This is the red front housing of a 63 A, 400 V watertight plug; distances run back from its mouth. The socket needs a shroud 69.5 mm outside, 61.5 mm inside at the floor and 67 mm deep, with a 6 x 6 mm key, and presses a 4 mm gasket (bore 66.5 mm) whose face lies at 62.5. A locking ring comes on from behind: two opposite lugs, 23 mm wide at the tip and 27 mm at radius 51, reach in to radius 43.5; beside each stand two guard ribs, 37 mm over the pair, that reach in to radius 49 and pass the flange with it. The ring's rear lip, bore 94.4 mm, must pull the housing forward. The contact carrier, 61.1 mm across in front and 73.6 mm behind, seats at 70; its cover, at 77, takes four 2.9 mm screws at radius 34.2. The handle meets it at 88.5 with a 74 mm spigot, a 74 x 2.5 O-ring and four 3.9 x 16 screws on an 85 mm circle. Pins pull or push with 275 N. 30,000 a year.

Live parts, knocks and volume point to injection-moulded, flame-retardant PA6. The shroud's bore tapers from 63 mm at the mouth to 61.5 mm at the floor, so the long core draws; the shroud's wall is about 2.9 mm at its thinnest. A groove 1 mm deep and 4 mm wide keeps the gasket on, and a stub in it keys the gasket.

The flange is 102 mm across, so the ring's lip hooks behind it. Two notches, 25 mm wide at the root and 45 mm at the edge, let the lugs and their guard ribs through. A 3 mm high rim stiffens the flange where the lip bears.

Four posts, 7 mm high, carry the cover's screws; 275 N is 69 N each. They are unevenly spaced, so what fits over them goes on one way. A 78 mm rebate leaves the O-ring a 2 mm gap, 20 % squeeze. The bosses for the handle's screws stand outside it, so those holes cannot leak inward.

The model, in FreeCAD:

```python
"""Front body."""

import FreeCAD as App
import Part
from FreeCAD import Vector
from math import atan2, cos, degrees, radians, sin, sqrt, tan

DRAFT = 0.6
SLOPE = tan(radians(DRAFT))
PLAY = 0.2
KEY_ANGLE = 180
SHROUD_R = 69.5 / 2
MOUTH_R = 63 / 2
BORE_R = 61.5 / 2
KEY_W, KEY_H, KEY_NOSE = 6, 6, 3.5  # the ridge is as long as the shroud's front band
BAND_L, WAIST_END, WAIST_DEPTH = 12, 56, 0.5
FLANGE_Z, FLANGE_T, FLANGE_R = 66.5, 3.5, 51
FLANGE_RIM, FLANGE_RIM_T = 3, 2.5
NOTCH_ANGLE, NOTCH_R, NOTCH_ROOT_W, NOTCH_FLARE = -30, 42, 25, 60
SKIRT_R, SKIRT_L = 40.6, 18.5
REBATE_W = 2
REBATE_L = 3.4
SCREW_CIRCLE_R, SCREW_COUNT, SCREW_ANGLE = 42.5, 4, NOTCH_ANGLE + 45
SCREW_PILOT_D = 3.2
BOSS_R = 4.2
POST_CIRCLE_R, POST_R, POST_L = 34.2, 3, 7  # the insert is screwed to these posts
POST_ANGLES = (-144, -54, 54, 126)  # uneven, so that insert and handle go on one way only
GASKET_T = 4
GASKET_SEAT_R, STUB_W, STUB_L = SHROUD_R - 1, 3.5, 3  # a groove keeps the gasket on, a stub keys it
SPIGOT_R = 37
SMALL_PILOT_D = 2.3
GASKET_AT = FLANGE_Z - GASKET_T
FLOOR_AT = FLANGE_Z + FLANGE_T
HANDLE_AT = FLOOR_AT + SKIRT_L
KEY_CENTRE_R = SHROUD_R + KEY_H - KEY_W / 2

O = Vector(0, 0, 0)
Z = Vector(0, 0, 1)
SCREW_ANGLES = [SCREW_ANGLE + i * 360 / SCREW_COUNT for i in range(SCREW_COUNT)]


def wire(*curves):
    return Part.Wire([c.toShape() for c in curves])


def section(*corners):
    """A face in the plane of the axis through corners (r, z) or, if square, (r, z, fillet radius)."""
    points = [Vector(c[0], 0, c[1]) for c in corners]
    curves, at = [], points[0]
    for i in range(1, len(corners)):
        p = points[i]
        if len(corners[i]) == 3:
            radius = corners[i][2]
            back = (points[i - 1] - p).normalize() * radius
            ahead = (points[i + 1] - p).normalize() * radius
            middle = p + (back + ahead) * (1 - sqrt(0.5))
            curves.append(Part.LineSegment(at, p + back))
            curves.append(Part.Arc(p + back, middle, p + ahead))
            at = p + ahead
        else:
            curves.append(Part.LineSegment(at, p))
            at = p
    curves.append(Part.LineSegment(at, points[0]))
    return Part.Face(wire(*curves))


def slot(start, end, r, z):
    """The outline of a slot along x, between the centres of its ends."""
    a, b = Vector(start, r, z), Vector(start, -r, z)
    c, d = Vector(end, -r, z), Vector(end, r, z)
    return wire(Part.Arc(a, Vector(start - r, 0, z), b), Part.LineSegment(b, c),
                Part.Arc(c, Vector(end + r, 0, z), d), Part.LineSegment(d, a))


def around(shape, angles):
    return [shape.rotated(O, Z, angle) for angle in angles]


def flip(p):
    return Vector(p.x, -p.y, p.z)


# Flange, with two notches that let the ring's lugs pass
flange_h = FLANGE_T + FLANGE_RIM
inset = flange_h * tan(radians(1))
up = Vector(0, 0, flange_h)
flare = Vector(cos(radians(NOTCH_FLARE)), sin(radians(NOTCH_FLARE)), 0)
normal = Vector(-flare.y, flare.x, 0)
start = Vector(NOTCH_R - 2, NOTCH_ROOT_W / 2, 0)
along = start.dot(flare)
root = start + flare * (sqrt(along ** 2 + NOTCH_R ** 2 - start.dot(start)) - along)
tip = start + flare * (FLANGE_R / 2)
root_angle = degrees(atan2(root.y, root.x))

# The notch widens upwards, and its corners open into slender cones
turn = root_angle + 90 - NOTCH_FLARE
middle_angle = radians(NOTCH_FLARE + 90 + turn / 2)
root_top = root + normal * inset + up
tip_top = tip + normal * inset + up
arc_top = root * (1 - inset / NOTCH_R) + up
corner_top = root + Vector(cos(middle_angle), sin(middle_angle), 0) * inset + up
flank = Part.Face(Part.makePolygon([root, tip, tip_top, root_top, root]))
corner = Part.makeLine(root, root_top).revolve(root, Z, turn)
notch_faces = [
    flank,
    corner,
    flank.mirror(O, Vector(0, 1, 0)),
    corner.mirror(O, Vector(0, 1, 0)),
    Part.makeLine(flip(root), flip(arc_top)).revolve(O, Z, 2 * root_angle),
    Part.Face(Part.makePolygon([tip, flip(tip), flip(tip_top), tip_top, tip])),
    Part.Face(wire(Part.Arc(flip(root), Vector(NOTCH_R, 0, 0), root),
                   Part.LineSegment(root, tip),
                   Part.LineSegment(tip, flip(tip)),
                   Part.LineSegment(flip(tip), flip(root)))),
    Part.Face(wire(Part.Arc(flip(arc_top), Vector(NOTCH_R - inset, 0, flange_h), arc_top),
                   Part.Arc(arc_top, corner_top, root_top),
                   Part.LineSegment(root_top, tip_top),
                   Part.LineSegment(tip_top, flip(tip_top)),
                   Part.LineSegment(flip(tip_top), flip(root_top)),
                   Part.Arc(flip(root_top), flip(corner_top), flip(arc_top)))),
]
notch = Part.makeSolid(Part.makeShell(notch_faces))

# The recess leaves a rim along the edge and the notches; the skirt fills its middle
floor = Vector(0, 0, FLANGE_T)
a = root + normal * FLANGE_RIM_T + floor
b = tip + normal * FLANGE_RIM_T + floor
notch_rim = Part.Face(Part.makePolygon([a, b, flip(b), flip(a), a])).extrude(Vector(0, 0, FLANGE_RIM))
recess = Part.makeCylinder(FLANGE_R - FLANGE_RIM_T, FLANGE_RIM, floor).cut(around(notch_rim, (0, 180)))

flange = Part.makeCone(FLANGE_R, FLANGE_R - inset, flange_h).cut(around(notch, (0, 180))).cut(recess)
flange = flange.rotated(O, Z, NOTCH_ANGLE).translated(Vector(0, 0, FLANGE_Z))

# Shroud, groove for the gasket and rear skirt
waist_r, socket_r, rebate_r = SHROUD_R - WAIST_DEPTH, SPIGOT_R + PLAY, SPIGOT_R + REBATE_W
shroud = section((0, 0), (SHROUD_R, 0, 0.8), (SHROUD_R, BAND_L), (waist_r, BAND_L + 1),
                 (waist_r, WAIST_END - 1), (SHROUD_R, WAIST_END), (SHROUD_R, GASKET_AT),
                 (GASKET_SEAT_R, GASKET_AT, 0.3), (GASKET_SEAT_R, FLOOR_AT),
                 (0, FLOOR_AT)).revolve(O, Z, 360).rotated(O, Z, KEY_ANGLE)
skirt = Part.makeCone(SKIRT_R, SKIRT_R - SKIRT_L * SLOPE, SKIRT_L, Vector(0, 0, FLOOR_AT))
skirt = skirt.rotated(O, Z, SCREW_ANGLE)

# Key: a full nose, a ridge behind it that is slightly eased, and a stub in the gasket's notch
keys = []
for z, length, width in ((0, KEY_NOSE, KEY_W), (0, BAND_L, KEY_W - 0.6), (FLANGE_Z - STUB_L, STUB_L, STUB_W)):
    key = Part.Face(slot(BORE_R, KEY_CENTRE_R, width / 2, z)).extrude(Vector(0, 0, length))
    keys.append(key.rotated(O, Z, KEY_ANGLE))

boss = Part.makeCone(BOSS_R, BOSS_R - SKIRT_L * SLOPE, SKIRT_L, Vector(-SCREW_CIRCLE_R, 0, FLOOR_AT))
body = shroud.multiFuse([flange, skirt] + keys + around(boss, SCREW_ANGLES))

# Bore, seat for the carrier and rebate for the O-ring
bore = section((0, 0), (MOUTH_R + 0.3, 0), (MOUTH_R, 0.3), (BORE_R, FLOOR_AT),
               (socket_r - SKIRT_L * SLOPE, FLOOR_AT), (socket_r, HANDLE_AT - REBATE_L),
               (rebate_r, HANDLE_AT - REBATE_L), (rebate_r, HANDLE_AT - 0.6), (rebate_r + 0.3, HANDLE_AT),
               (0, HANDLE_AT)).revolve(O, Z, 360)
body = body.cut(bore)

# Posts for the insert, which run out into the skirt
post = Part.makeLoft([
    slot(POST_CIRCLE_R, POST_CIRCLE_R + POST_R, POST_R, FLOOR_AT),
    slot(POST_CIRCLE_R, POST_CIRCLE_R + POST_R, POST_R - POST_L * SLOPE, FLOOR_AT + POST_L),
], True, True)
body = body.multiFuse(around(post, POST_ANGLES))

small_pilot = Part.makeCylinder(SMALL_PILOT_D / 2, POST_L + 2, Vector(POST_CIRCLE_R, 0, FLOOR_AT - 2))
screw_pilot = Part.makeCone(SCREW_PILOT_D / 2 - SKIRT_L * SLOPE, SCREW_PILOT_D / 2, SKIRT_L,
                            Vector(-SCREW_CIRCLE_R, 0, FLOOR_AT))
body = body.cut(around(small_pilot, POST_ANGLES) + around(screw_pilot, SCREW_ANGLES))

result = body.removeSplitter()
Part.show(result)
```
